Right half of a launcher's ball column, also carrying the feed drive. Datum: feed shaft axis and joint plane; u back, v up, w right.

- Balls to 40.6 mm rise at u 30, then turn forward on a 45 radius to v 395.
- Left half: 2.9 mm screws at (60, −40), (60, 95), (60, 185), (60, 305), (57, 385), (−6, 345), (0.5, 61).
- Shaft bush: 12 by 8, outer end w 41.5.
- Pickup wheel on the shaft: 73 mm across, out to w 23.5.
- Motor: (−18, 70), screws 16 apart. Gear pins, 3 mm: (−13, 51.6), (8.7, 32.6).
- Gear cover screws: (46, −22), (22, 75.5), (−25, 27), seats w 65.5.
- Pawl: (30, 48.6), w 25. Sensor: (60, 250), w 4.
- Window: v 88–326, closed by a clear front with its inner face at u 8.5; M3 screws w 27, v 118 and 275.
- Hopper stud M5: u 80.5, w 59, seat v 115.1 there, rising 0.6° outward.
- Pan deck: v 421, screws u −6 and 58, w 29.3. Lower pan pin, 6 mm: u −28, v 369.
- Sockets: loom (58.3, −10); leads v 232, 400; servo (50, 418).
- Head: 6 N, up to 97 ahead of the pan pin.
- 4,000 yearly.

Nearly every seat faces the joint plane or the outer side, so a half shell that draws sideways can hold them all. I mould it in ABS with 2.5 mm walls. Slides form only what faces other ways: the deck's pilot holes on top, and the insert holes and ear slot at the front. The slot is open forward so that its slide can leave.

Ribs from the side wall, and the clear front across the window, form the ball channel, 43 mm from front to back. That leaves 2.4 mm for the largest ball. More ribs guide it sideways.

The side wall is flat round the drive, so motor, bush and gear pins sit in one piece and keep their centre distances. The pins are a light press in 2.97 mm holes. Three posts carry the cover. Two ribs beside the pawl's seat keep it from turning about its screw.

Above the drive the half narrows from 41.5 to 33.5 mm. An ear, drafted from 4.4 mm at the joint plane to 3.2 mm at the stud and flared into the side, rests on the hopper and takes the stud.

The model, in build123d:

```python
"""Column right. Carries the feed motor and its gears, the sensor, the ball catch and the inserts of the clear front."""

import functools
import math
from build123d import *

BORE_Z = 969
PAN_Y = 0
FEED_Y, FEED_Z = 28, 574  # axis of the pickup wheel
DRAFT = 1
FINE_DRAFT = 0.6
WALL, THIN_WALL, RIB = 2.5, 2, 1.5
PILOT_D = 2.3
BOSS_D = 5.8
BIG_PILOT_D = 3.3
LOOM_SOCKET, LEAD_SOCKET, SERVO_SOCKET = (6.9, 15.9), (6.9, 6.9), (5, 10.5)  # panel housings: Micro-Fit 3.0 of ten and of two poles, SL of three
SOCKET_PLAY = 0.1
PLUG_HOLE_D = 8
HOPPER_Z = 510
TUB_H = 176
STUDS = [(side * 59, 108.5) for side in (-1, 1)]
TRACK_R, CHANNEL_R, ELBOW_R = 30, 21.5, 45  # radius of the balls' path round the wheel, half the channel, radius of the upper guide
BORE_V, PAN_U = BORE_Z - FEED_Z, PAN_Y - FEED_Y
COLUMN_BACK, COLUMN_FRONT, COLUMN_TOP, COLUMN_BOTTOM = 68.5, 18, BORE_V + 26, -54
OUTLET_U, SHELF_V, SHELF_U = TRACK_R - ELBOW_R, BORE_V - 26, PAN_U - 10
WINDOW_LOW, WINDOW_HIGH, WINDOW_HALF = 88, 326, 22.2
FOOT_FRONT, SCOOP_U, SCOOP_SLOPE, MOUTH_TOP, MOUTH_HALF = -40, -61, 4, 53, 24.2
FOOT_HALF, NECK_HALF, TAPER_FROM, COLUMN_EDGE_R = 41.5, 33.5, 124, 4
EAR_V, EAR_T, EAR_FRONT, EAR_BACK, EAR_TIP, EAR_BLEND = HOPPER_Z + TUB_H + WALL - FEED_Z, 4.4, 62, 89, 74, 7
COLUMN_SCREWS = [(60, -40), (60, 95), (60, 185), (60, 305), (57, 385), (-6, 345), (0.5, 61)]
DECK_SCREWS = [(u, 29.3) for u in (-6, 58)]
THUMB_X, THUMB_VS = 27, (118, 275)
CATCH_V = 48.6
CATCH_W = 25
CATCH_L = 38
CATCH_FOOT = 6
SENSOR_AT, DUCT_HOLE, MOTOR_HOLE = (60, 250), (58, 64), (1, 71)
LEAD_VS, LOOM_AT, SERVO_SOCKET_AT = (232, 400), (58.3, -10), (50, COLUMN_TOP - 3)  # the sockets of the loom
DISC_R = 36.5
PICKUP_HALF = 23.5
STRIPPER_T = 2.2
STRIPPER_LOW = 7
SHAFT_D = 8
BUSH_WALL = 2
BUSH_GRIP = 0.08
FINE_MODULE = 0.5
FEED_MODULE = 0.8
PINION_TEETH = 12
FIRST_TEETH, SECOND_TEETH, MAIN_TEETH = 64, 60, 72  # 160 : 1
FEED_MOTOR = (-18, 70)
SECOND_TURN = 75
MESH_PLAY = 0.1
FIRST_W = 45
SECOND_W = 49
PIN_W = 40.5
CASE_H = 26
CASE_POSTS = [(46, -22), (22, 75.5), (-25, 27)]
LOWER_PIN_D = 6
LEAF_W = 7.8
MOTOR_PITCH = 16
MOTOR_BOSS_HOLE = 10.2
MOTOR_SCREW_HOLE = 2.8


def slope(angle):
    return math.tan(math.radians(angle))


def polar(r, angle, centre=(0, 0)):
    return centre[0] + r * math.cos(math.radians(angle)), centre[1] + r * math.sin(math.radians(angle))


def bearing_of(start, end):
    return math.degrees(math.atan2(end[1] - start[1], end[0] - start[0]))


def facing(at, way, x_dir=None):
    """The place at a point with z along way."""
    return Plane(at, x_dir=x_dir, z_dir=way).location


def outline(points, radii=0):
    """A polygon, its corners rounded by one radius or by one each."""
    radii = radii if isinstance(radii, (list, tuple)) else [radii] * len(points)
    with BuildSketch() as sketch:
        with BuildLine():
            Polyline(*points, close=True)
        make_face()
        for point, r in zip(points, radii):
            if r:
                fillet(sketch.vertices().sort_by_distance((*point, 0))[0], r)
    return sketch.sketch


def oblong(x0, x1, y0, y1, r=0):
    return outline([(x0, y0), (x1, y0), (x1, y1), (x0, y1)], r)


def inset(shape, by):
    with BuildSketch() as sketch:
        add(shape)
        offset(amount=-by, kind=Kind.INTERSECTION)
    return sketch.sketch


def rib_line(points, radii=0, t=RIB):
    """The section of a rib that follows a line with rounded corners."""
    with BuildSketch() as sketch:
        if len(points) == 2:
            with Locations(tuple((a + b) / 2 for a, b in zip(*points))):
                SlotCenterToCenter(math.dist(*points), t, rotation=bearing_of(*points))
        else:
            with BuildLine():
                FilletPolyline(*points, radius=radii)
                offset(amount=t / 2)
            make_face()
    return sketch.sketch


def drafted(shape, start, end, angle=FINE_DRAFT):
    """A sketch extruded from height start to end. It narrows by the draft angle, or widens if that is negative."""
    neutral, solids = Plane((0, 0, start), z_dir=(0, 0, end - start)), []
    for face in shape.faces():
        prism = Solid.extrude(face.moved(Pos(0, 0, start)), (0, 0, end - start))
        sides = [side for side in prism.faces() if abs(side.normal_at().Z) < 1e-6]
        solids.append(prism.draft(sides, neutral, angle) if angle else prism)
    return solids[0] if len(solids) == 1 else Compound(solids)


def rod(d, start, end, angle=0):
    """A round post or core pin, d across at height start, drafted likewise."""
    plane, h = Plane((0, 0, start), z_dir=(0, 0, end - start)), abs(end - start)
    return Solid.make_cone(d / 2, d / 2 - h * slope(angle), h, plane) if angle else Solid.make_cylinder(d / 2, h, plane)


def boss(d, tip, root):
    return rod(d, tip, root, -FINE_DRAFT)


def core_pin(d, mouth, floor):
    return rod(d, mouth, floor, FINE_DRAFT)


def slab(x0, x1, y0, y1, z0, z1):
    return Solid.make_box(x1 - x0, y1 - y0, z1 - z0, Plane((x0, y0, z0)))


def between(a, ra, b, rb):
    """The point ra from a and rb from b, left of the line from a to b."""
    d = math.dist(a, b)
    return polar(ra, bearing_of(a, b) + math.degrees(math.acos((ra ** 2 + d ** 2 - rb ** 2) / (2 * ra * d))), a)


SECOND_AT = polar(FEED_MODULE * (PINION_TEETH + MAIN_TEETH) / 2 + MESH_PLAY, SECOND_TURN)
FIRST_AT = between(SECOND_AT, FEED_MODULE * (PINION_TEETH + SECOND_TEETH) / 2 + MESH_PLAY, FEED_MOTOR, FINE_MODULE * (PINION_TEETH + FIRST_TEETH) / 2 + MESH_PLAY)
FEED_MOTOR_SCREWS = [(FEED_MOTOR[0], FEED_MOTOR[1] + side * MOTOR_PITCH / 2) for side in (-1, 1)]
STRIPPER_U = TRACK_R - CHANNEL_R - STRIPPER_T


def column_half_width(v):
    return FOOT_HALF + (NECK_HALF - FOOT_HALF) * max(v - TAPER_FROM, 0) / (COLUMN_TOP - TAPER_FROM)


@functools.cache
def column_body(wall=0):
    """One half of the column as a solid, open at top and bottom; with a wall, the room in it."""
    low, high, out, into = COLUMN_BOTTOM - 20, COLUMN_TOP + 20, COLUMN_EDGE_R + 1.5, 1.5
    corners = {(COLUMN_BACK, low): out, (COLUMN_BACK, high): out, (OUTLET_U, high): out, (OUTLET_U, SHELF_V): into, (SHELF_U, SHELF_V): out,
               (SHELF_U, SHELF_V - 12): out, (-8, WINDOW_HIGH): out, (COLUMN_FRONT, WINDOW_HIGH): into, (COLUMN_FRONT, WINDOW_LOW): into,
               (FOOT_FRONT, WINDOW_LOW): out + 4, (FOOT_FRONT, low): out}
    side = outline(list(corners), list(corners.values()))
    with BuildPart() as part:
        add(drafted(inset(side, wall) if wall else side, 0, FOOT_HALF + 1, DRAFT))
        with BuildSketch(Plane.YZ):
            add(outline([(low - 5, -1), (high + 5, -1), *[(v, column_half_width(v) - wall) for v in (high + 5, TAPER_FROM, low - 5)]]))
        extrude(amount=100, both=True, mode=Mode.INTERSECT)
        outer = [f for f in part.faces() if f.normal_at().Z > 0.9]
        fillet([e for f in outer for e in f.edges() if sum(e in g.edges() for g in outer) == 1], COLUMN_EDGE_R - wall)
        add([drafted(oblong(-100, 100, low - 5, COLUMN_BOTTOM), 0, 50, -DRAFT), slab(-100, 100, COLUMN_TOP, high + 5, 0, 50)], mode=Mode.SUBTRACT)
    return part.part


def track(r):
    """A line beside the balls' path, r further out: along the scoop, round the wheel, up the column and over the upper guide."""
    around = TRACK_R + r
    floor = lambda u: -around / math.cos(math.radians(SCOOP_SLOPE)) - u * slope(SCOOP_SLOPE)
    return [(SCOOP_U - 5, floor(SCOOP_U - 5)), (around, floor(around)), (around, BORE_V + r), (OUTLET_U - 5, BORE_V + r)]


def socket_hole(size):
    return oblong(*[side * (length / 2 + SOCKET_PLAY) for length in size for side in (-1, 1)])


def column_openings():
    """What is open toward the seam: window, outlet, mouth, the pan pin's seat, and notches for the sockets of the head leads."""
    notch = lambda u0, u1, v0, v1, w: drafted(oblong(u0, u1, v0, v1), 0, w, DRAFT)
    half = LEAD_SOCKET[0] / 2 + SOCKET_PLAY
    return [notch(TRACK_R - CHANNEL_R - 0.6, COLUMN_FRONT + 8, WINDOW_LOW - 8, WINDOW_HIGH + 8, WINDOW_HALF),
            notch(OUTLET_U - 3, OUTLET_U + 5, BORE_V - CHANNEL_R - 0.6, BORE_V + CHANNEL_R + 0.6, CHANNEL_R + 0.5),
            notch(SCOOP_U - 5, FOOT_FRONT + 8, COLUMN_BOTTOM - 5, MOUTH_TOP, MOUTH_HALF),
            facing((PAN_U, SHELF_V, 0), (0, 1, 0)) * rod(LOWER_PIN_D + 0.3, -4, 4),
            *[notch(COLUMN_BACK - 4, COLUMN_BACK + 4, v - half, v + half, half) for v in LEAD_VS]]


def stripper(low):
    """The rib that turns a ball off the wheel into the channel."""
    return drafted(oblong(STRIPPER_U, STRIPPER_U + STRIPPER_T, low, MOUTH_TOP + 4, 0.5), 0, FOOT_HALF, -FINE_DRAFT)


def column_top_cores():
    """Pilot holes for the deck's screws."""
    return [facing((u, COLUMN_TOP, w), (0, 1, 0)) * boss(PILOT_D - 0.15, -11, 20) for u, w in DECK_SCREWS]


def column_front_cores(right):
    """The slot in the ear, and on the right the holes for the inserts of the clear front."""
    x, y = STUDS[1]
    slot = drafted(outline([(SCOOP_U - 20, x - 6), (y - FEED_Y + 2.8, x - 2.7), (y - FEED_Y + 2.8, x + 2.7), (SCOOP_U - 20, x + 6)], [0, 2.5, 2.5, 0]), -EAR_V - EAR_T - 1, -EAR_V + 1, 0)
    holes = [facing((COLUMN_FRONT, v, THUMB_X), (-1, 0, 0)) * rod(4, -7, 100) for v in THUMB_VS]
    return [Rot(90, 0, 0) * slot, *holes * right]


def ear_blend():
    """The flare from the column's side into its ear."""
    low = EAR_V + EAR_T - 0.6
    with BuildPart() as part:
        add(drafted(oblong(EAR_FRONT, EAR_FRONT + WALL, EAR_V + 1, low + EAR_BLEND), FOOT_HALF - WALL / 2, FOOT_HALF + EAR_BLEND))
        with BuildSketch(Plane.YZ):
            with Locations((low + EAR_BLEND, FOOT_HALF + EAR_BLEND - 0.1)):
                Circle(EAR_BLEND)
        extrude(amount=EAR_BACK, mode=Mode.SUBTRACT)
    return part.part


def column_half(right):
    """What both halves have: shell, channel ribs, scoop, upper guide, ear, the shelf of the servo's socket, and blocks for the deck's screws."""
    front, deep, (socket_u, socket_v) = TRACK_R - CHANNEL_R - RIB / 2, FOOT_HALF, SERVO_SOCKET_AT
    floor = drafted(rib_line(track(CHANNEL_R + RIB / 2), [TRACK_R + CHANNEL_R + RIB / 2, ELBOW_R + CHANNEL_R + RIB / 2]), 0, deep, -FINE_DRAFT)
    side_guide = lambda points: drafted(rib_line(points, ELBOW_R), CHANNEL_R + 0.5, deep, -FINE_DRAFT)
    past_disc = (TRACK_R, math.sqrt((DISC_R + THIN_WALL) ** 2 - TRACK_R ** 2))
    with BuildPart() as inside:
        add(floor)
        add(drafted(rib_line([(front, WINDOW_HIGH + 1), *track(-CHANNEL_R - RIB / 2)[2:]], ELBOW_R - CHANNEL_R - RIB / 2), 0, deep, -FINE_DRAFT))
        add(drafted(rib_line([(front, WINDOW_LOW - 1), (front, MOUTH_TOP + RIB / 2), (FOOT_FRONT - 5, MOUTH_TOP + RIB / 2)], 2), 0, deep, -FINE_DRAFT))
        add(stripper(DISC_R + 1.5 if right else STRIPPER_LOW))
        add(side_guide([(TRACK_R, CATCH_V + CATCH_FOOT + CATCH_L + 2) if right else past_disc, *track(0)[2:]]))
        if right:
            add(side_guide([past_disc, (TRACK_R, CATCH_V - 8)]))
        add(drafted(oblong(socket_u - 6, COLUMN_BACK, socket_v - 2.3, socket_v - 0.1), 0, deep, -FINE_DRAFT))
        add(Pos(socket_u, socket_v) * facing((0, 0, 0), (0, 1, 0), (1, 0, 0)) * drafted(socket_hole(SERVO_SOCKET), -5, 2, 0), mode=Mode.SUBTRACT)
        for u, w in DECK_SCREWS:
            add(drafted(oblong(u - 3, u + 3, COLUMN_TOP - 13, COLUMN_TOP + 5, 1), w - 3, deep, -FINE_DRAFT))
    with BuildPart() as ear:
        add(drafted(oblong(EAR_FRONT, EAR_BACK, EAR_V, EAR_V + EAR_T), 0, EAR_TIP))
        fillet(ear.edges().group_by(Axis.Z)[-1].sort_by(SortBy.LENGTH)[:2], 9)
        fillet([e for e in ear.faces().sort_by(Axis.Y)[-1].edges() if e.center().Z > 1], 2)
    with BuildPart() as part:
        add(column_body())
        add([ear.part, ear_blend()])
        add(column_body(WALL), mode=Mode.SUBTRACT)
        add(column_openings(), mode=Mode.SUBTRACT)
        add([inside.part & column_body(WALL / 2), floor & slab(SCOOP_U, FOOT_FRONT + 5, COLUMN_BOTTOM, 0, 0, MOUTH_HALF)])
        add(slab(TRACK_R + CHANNEL_R - 2, TRACK_R + CHANNEL_R + 4, SENSOR_AT[1] + 5.8, SENSOR_AT[1] + 14.2, 0, 3), mode=Mode.SUBTRACT)
    return part.part


wall, edge = FOOT_HALF - WALL, LEAF_W / 2 + 0.15
with BuildPart() as inside:
    for v in THUMB_VS:
        add(drafted(oblong(COLUMN_FRONT, COLUMN_FRONT + 5.2, v - 3.8, v + 3.8, 1), WINDOW_HALF + 1, FOOT_HALF, -FINE_DRAFT))
    with Locations(SENSOR_AT):
        add(boss(BOSS_D, 4, FOOT_HALF))
    with Locations((TRACK_R, CATCH_V)):  # the catch lies between two ribs, and can't turn about its screw
        add(drafted(oblong(-edge - 1, edge + 1, -3.5, 3.5), CATCH_W, FOOT_HALF, -FINE_DRAFT))
        add([drafted(oblong(x, x + RIB, -CATCH_FOOT, CATCH_FOOT), CATCH_W - RIB, FOOT_HALF, -FINE_DRAFT) for x in (-edge - RIB, edge)])
    add([boss(SHAFT_D + 4.5, PICKUP_HALF + 0.3, FOOT_HALF), boss(SHAFT_D + 2 * BUSH_WALL + 4, FOOT_HALF - SHAFT_D - THIN_WALL, FOOT_HALF)])
with BuildPart() as part:
    add(column_half(True))
    add(inside.part & column_body(WALL / 2))
    for u, v in COLUMN_SCREWS:
        with Locations((u, v)):
            add(boss(BOSS_D, -1.5, column_half_width(v) - 1))
            add(core_pin(PILOT_D, -1.5, 11), mode=Mode.SUBTRACT)
    with Locations(FIRST_AT):
        add(boss(6, FIRST_W - 0.2, wall))
    with Locations(SECOND_AT):
        add(boss(6, SECOND_W - 0.2, wall))
    with Locations(FIRST_AT, SECOND_AT):
        add(rod(2.97, PIN_W, SECOND_W), mode=Mode.SUBTRACT)  # a light press; the gear cover traps the pins
    with Locations(*CASE_POSTS):
        add(boss(BOSS_D, FOOT_HALF + CASE_H - THIN_WALL, wall))
        add(core_pin(PILOT_D, FOOT_HALF + CASE_H - THIN_WALL, FOOT_HALF + 8), mode=Mode.SUBTRACT)
    with Locations(SENSOR_AT):
        add(core_pin(PILOT_D, 4, 14), mode=Mode.SUBTRACT)
    with Locations((TRACK_R, CATCH_V)):
        add(core_pin(BIG_PILOT_D, CATCH_W, wall), mode=Mode.SUBTRACT)
    add([boss(SHAFT_D + 0.6, FOOT_HALF - SHAFT_D, PICKUP_HALF), rod(SHAFT_D + 2 * BUSH_WALL - BUSH_GRIP, FOOT_HALF, FOOT_HALF - SHAFT_D)], mode=Mode.SUBTRACT)
    for spots, d in (([FEED_MOTOR], MOTOR_BOSS_HOLE), (FEED_MOTOR_SCREWS, MOTOR_SCREW_HOLE), ([MOTOR_HOLE, DUCT_HOLE], PLUG_HOLE_D)):
        with Locations(*spots):
            add(rod(d, wall - 0.1, FOOT_HALF), mode=Mode.SUBTRACT)
    add(Pos(LOOM_AT) * drafted(socket_hole(LOOM_SOCKET), wall - 0.1, FOOT_HALF, 0), mode=Mode.SUBTRACT)
    add([*column_top_cores(), *column_front_cores(True)], mode=Mode.SUBTRACT)

result = part.part
```
